The base joins the air motor of a hand-sized knife tool to the shank below it. Heights in mm from the shank's shoulder, on which it sits.

- Shank: 18.97 pilot for the first 2.5, then an M18x1 outside thread to 12.2.
- Sleeve: 33 outside, end face at 3.7. Its mouth is a plain 30.1 bore for 2 mm, then M30x1 to 13.2. This joint is sealed by a 27x1.5 O-ring.
- Cylinder: 28.8 diameter, stands at 12.7 and is pressed down with 2.5 kN, which the sleeve's thread returns. Its 12 mm tail passes down into the shank.
- A 33 mm nut turns just below.
- Tightened with a flat collar spanner 2 thick.
- Oily exhaust air inside; 400 a year.

The cylinder has to stand square to the shank. It stands on the base's top face, and the base sits on the shoulder by its lower face, so these two faces must be parallel; the threads do not set this. The lower face, the pilot and the M18 thread are therefore cut in one chucking, then the top face and the M30 thread with the base screwed down on a mandrel shaped like the shank's end. The 19 mm pilot, 3 deep, centres the base, which the M18 thread alone would not. Stainless 303 turns well and stands the oily air.

The rim is 33 mm across and 3.7 high, flush with the sleeve. Two flats, 24 across and 2.3 high, take the 2 mm spanner and leave 2.5 mm of metal beside the pilot bore.

The relief behind the M30 thread doubles as the O-ring's groove. Its 27.7 mm root lies 1.2 mm inside the sleeve's mouth, which squeezes the 1.5 mm cord by 20 percent. The clamping force passes from the top face straight into the M30 thread, above the groove, so the groove does not carry it.

CAD program (FreeCAD, mm):

```python
"""Motor base."""

import math
import FreeCAD as App
import Part
from FreeCAD import Vector

M18_D = 18
M30_D = 30
EDGE, LEAD_IN, THREAD_START = 0.3, 0.5, 0.7
THICK_DEPTH = 1.2
THICK_W = 2
BODY_D = 33
MOUTH_D = 30.1  # the sleeve's seat for an O-ring at each end
PILOT_D = 19
RIM_T, BASE_FLATS, BASE_FLAT_L = 3.7, 24, 2.3  # for a flat collar spanner 2 thick; a 25 collet holds the shank meanwhile
BASE_L, BASE_PILOT_L = 12.7, 3
BASE_RELIEF = (M30_D, MOUTH_D - 2 * THICK_DEPTH, RIM_T, RIM_T + THICK_W)  # holds an O-ring
BASE_OUTSIDE = [(BODY_D, 0, EDGE), (BODY_D, RIM_T, 0.15), (M30_D, RIM_T), (M30_D, BASE_L, THREAD_START)]
BASE_INSIDE = [(PILOT_D, 0, LEAD_IN), (PILOT_D, BASE_PILOT_L), (M18_D, BASE_PILOT_L), (M18_D, BASE_L, EDGE)]


def chamfered(rows, inside=False):
    """A contour's points (diameter, z), with its chamfers drawn out."""
    face = 1 if inside else -1
    path = [(rows[0][0] + face, rows[0][1]), *rows, (rows[-1][0] + face, rows[-1][1])]
    points = []
    for before, (d, z, *edge), after in zip(path, path[1:], path[2:]):
        if not edge:
            points.append((d, z))
            continue
        for other in (before, after):
            if abs(other[1] - z) < 1e-6:
                points.append((d + math.copysign(2 * edge[0], other[0] - d), z))
            else:
                points.append((d, z + math.copysign(edge[0], other[1] - z)))
    return points


def half_section(outside, inside):
    """The face of a turned piece, between its outside and its bore."""
    contour = chamfered(outside) + chamfered(inside, True)[::-1]
    points = [Vector(d / 2, 0, z) for d, z in contour]
    return Part.Face(Part.makePolygon(points + points[:1]))


def groove_ring(mouth_d, root_d, z0, z1):
    """The ring that an outside groove takes away."""
    outer = Part.makeCylinder(mouth_d / 2, z1 - z0, Vector(0, 0, z0))
    return outer.cut(Part.makeCylinder(root_d / 2, z1 - z0, Vector(0, 0, z0)))


def beyond_flats(across, z, length):
    """What two spanner flats take away, from height z up."""
    sides = Part.makeBox(2 * BODY_D, 2 * BODY_D, length, Vector(-BODY_D, -BODY_D, z))
    return sides.cut(Part.makeBox(2 * BODY_D, across, length, Vector(-BODY_D, -across / 2, z)))


base = half_section(BASE_OUTSIDE, BASE_INSIDE).revolve(Vector(0, 0, 0), Vector(0, 0, 1), 360)
base = base.cut(groove_ring(*BASE_RELIEF))
base = base.cut(beyond_flats(BASE_FLATS, 0, BASE_FLAT_L))

result = base.removeSplitter()
Part.show(result)
```
